An orchard platform's axle swings in two brackets, and each bracket hangs from a cross member between two chassis rails; this part is that member. Taking the vehicle's centreline and the rails' lower edge as datum, the rails' inner faces stand at ±147.5 mm, and the 20 mm bracket has four M16 threads at ±40 and ±105 mm, 35 mm up, with its top edge 70 mm up; nothing may hang below the rails, because the axle turns there. Each bracket passes up to 18 kN vertically in mud and wet, and 160 members are needed a year.

The load lies in the plane of the bracket's face, so a flat plate on edge carries it without a bracket of its own. It is laser cut from 15 mm S355, 295 mm long to fill the gap between the rails, and welded to them at both ends.

Its height of 70 mm runs from the rails' lower edge to the bracket's top. Treated as a simple beam with all 18 kN in the middle, it sees 18 × 295 / 4 = 1.33 kN m, about 110 MPa. The bolts spread the load, so the true stress is lower.

Four 17.5 mm clearance holes lie at mid-height, where bending stress is least. M16 × 35 bolts pass through the 15 mm plate and fill the bracket's 20 mm of thread.

The model, in build123d:

```python
"""Cross plate, drawn flat: X across the vehicle, Y up. The origin is the plate's centre, on the vehicle's centreline and 35 mm above the rails' lower edge; RAIL_FOOT and BRACKET_TOP are heights above the ground."""

from build123d import *

CLEAR = {3: 3.4, 4: 4.5, 5: 5.5, 6: 6.6, 8: 9, 10: 11, 12: 13.5, 16: 17.5}  # ISO 273 medium
RAIL_Y, RAIL_T, RAIL_FOOT = 155, 15, 500
BRACKET_TOP = 570
BRACKET_BOLTS = (-105, -40, 40, 105)
CROSS_T = 15


def pierce(d, *centres):
    with Locations(*[tuple(c) for c in centres]):
        Circle(d / 2, mode=Mode.SUBTRACT)


with BuildPart() as plate:
    with BuildSketch():
        Rectangle(2 * RAIL_Y - RAIL_T, BRACKET_TOP - RAIL_FOOT)
        pierce(CLEAR[16], *[(y, 0) for y in BRACKET_BOLTS])
    extrude(amount=CROSS_T / 2, both=True)

result = plate.part
```
